The bell joins magnets, shaft and rotor of a drone's outrunner motor.

- Datum: hub's top face, on the axis; depths are downward.
- Magnet ring: 116 mm outside, bore 101.2 mm, top edge at 16 mm. It runs round a 100 mm stator.
- Coils reach up to 16.5 mm, between radii 38 and 49 mm.
- Shaft: 15.05 mm, with a 20 mm head resting on the hub face. The upper bearing's inner ring starts at 20 mm.
- Blade plate on the hub face: four M5 on a 33 mm circle, 45° off the blade line.
- On the blade line, 43 mm either side of the axis, M8 nuts hang to 9.2 mm and screw ends to 12 mm.
- Torque 20 N m at peak; lift 240 N; 2,000 rpm.
- Cooling air must pass.
- 80,000 a year.

The air gap is only (101.2 - 100) / 2 = 0.6 mm, so the magnets must run true to the shaft. The bell is die-cast in A380, then magnet seat and bore are turned in one chucking.

The seat grips the ring's top 6 mm. At 20 N m the adhesive sees 345 N on 2,190 mm², or 0.16 MPa, so a deeper skirt would only add weight.

The hub is 20 mm long and ends on the bearing's ring. Its 15 mm bore is 0.05 mm tight on the shaft, and lift bears on the shaft's head. The M5 threads run right through their bosses, which gives them 10 mm.

A 3 mm web joins hub and rim, 4.5 mm above the coils. Six vents, about 20 mm wide, lie on a 43 mm radius. They pass air, and two of them stand on the blade line, where the blade screws' ends dip into them. That keeps the rotor low on the motor. The finish is paint, with the fits masked.

The model, in CadQuery:

```python
"""Motor bell. Z runs up the axis, and the hub's top face, the brief's datum, lies at z = 87; the blade line is X."""

import math
import cadquery as cq

STOCK = 0.5  # on cast faces that are machined
POD_TOP = 26
BASE_PILOT_H = 2
RING_D = 116
RING_Z = 32
RING_H = 39
SHAFT_D = 15
BEARING_6002 = (15, 32, 9, 20.4)
MOTOR_SPACER_L = 25
LOWER_BEARING_Z = POD_TOP - BASE_PILOT_H
UPPER_BEARING_Z = LOWER_BEARING_Z + BEARING_6002[2] + MOTOR_SPACER_L
BASE_TOP = UPPER_BEARING_Z + BEARING_6002[2]
BELL_R, BELL_TOP, HUB_D, HUB_Z, HUB_PCD, VENTS = 61, 78, 47, 87, 33, 6
PIVOT_X = 43


def sin(degrees):
    return math.sin(math.radians(degrees))


def cos(degrees):
    return math.cos(math.radians(degrees))


def tan(degrees):
    return math.tan(math.radians(degrees))


def polar(r, angle):
    return r * cos(angle), r * sin(angle)


def circle_of(d, count, first=0):
    return [polar(d / 2, first + k * 360 / count) for k in range(count)]


def rounded(corners):
    """A sketch through corners (u, v), or (u, v, radius) where they are rounded."""
    points = [c[:2] for c in corners]
    sketch = cq.Sketch().polygon(points + points[:1])
    for u, v, r in (c for c in corners if len(c) > 2):
        sketch = sketch.vertices(cq.selectors.NearestToPointSelector((u, v, 0))).fillet(r).reset()
    return sketch


def rib(a, b, width, z0, z1, draft=1.0):
    """A round-ended rib from a to b, as wide as given at z0."""
    (ax, ay), (bx, by) = a, b
    length, angle = math.hypot(bx - ax, by - ay), math.degrees(math.atan2(by - ay, bx - ax))
    end = width - 2 * abs(z1 - z0) * tan(draft)
    return (
        cq.Workplane("XY", origin=((ax + bx) / 2, (ay + by) / 2, z0))
        .slot2D(length + width, width, angle)
        .workplane(offset=z1 - z0)
        .slot2D(length + end, end, angle)
        .loft()
    )


def turned(corners):
    """Revolves corners (r, z) about Z."""
    return cq.Workplane("XZ").placeSketch(rounded(corners)).revolve(360, (0, 0, 0), (0, 1, 0))


HUB_SCREWS = circle_of(HUB_PCD, 4, 45)
BELL_SKIRT, RING_TOP = BASE_TOP - 2, RING_Z + RING_H


def motor_bell_casting():
    top, under, seat = HUB_Z + STOCK, BELL_TOP - 3, RING_D / 2 - STOCK
    bell = turned([
        (SHAFT_D / 2 - 0.3, BASE_TOP - STOCK),
        (10, BASE_TOP - STOCK),
        (10.8, top - 4, 1),
        (HUB_D / 2 - 3, top - 4, 1),
        (HUB_D / 2 - 2.4, under, 2),
        (seat - 2.6, under, 1.5),
        (seat - 2.3, RING_TOP - STOCK),
        (seat - 0.3, RING_TOP - STOCK),
        (seat, BELL_SKIRT),
        (BELL_R, BELL_SKIRT),
        (BELL_R - 0.4, BELL_TOP, 4),
        (HUB_D / 2 + 0.5, BELL_TOP, 2),
        (HUB_D / 2, top),
        (SHAFT_D / 2 - 1.1, top),
    ])
    for x, y in HUB_SCREWS:
        bell = bell.union(rib((x * 0.75, y * 0.75), (x * 1.12, y * 1.12), 9.5, top - 3, under + 2, 4))
    for k in range(VENTS):
        a = k * 360 / VENTS
        bell = bell.cut(rib(polar(PIVOT_X, a - 10), polar(PIVOT_X, a + 10), 20, under - 0.5, BELL_TOP + 0.5, 6))
    return bell


r, seat = SHAFT_D / 2, RING_D / 2 + 0.03
machined = turned([
    (0, 60),
    (seat + 0.5, 60),
    (seat + 0.5, BELL_SKIRT),
    (seat, BELL_SKIRT + 0.5),
    (seat, RING_TOP),
    (30, RING_TOP),
    (30, BASE_TOP),
    (r, BASE_TOP),
    (r, HUB_Z - 0.5),
    (r + 0.5, HUB_Z),
    (30, HUB_Z),
    (30, 95),
    (0, 95),
])

# M5 threads, 12 deep, right through the screw bosses
threads = cq.Workplane("XY", origin=(0, 0, HUB_Z - 12)).pushPoints(HUB_SCREWS).circle(5 / 2).extrude(12 + 0.5)

result = motor_bell_casting().cut(machined).cut(threads)
```
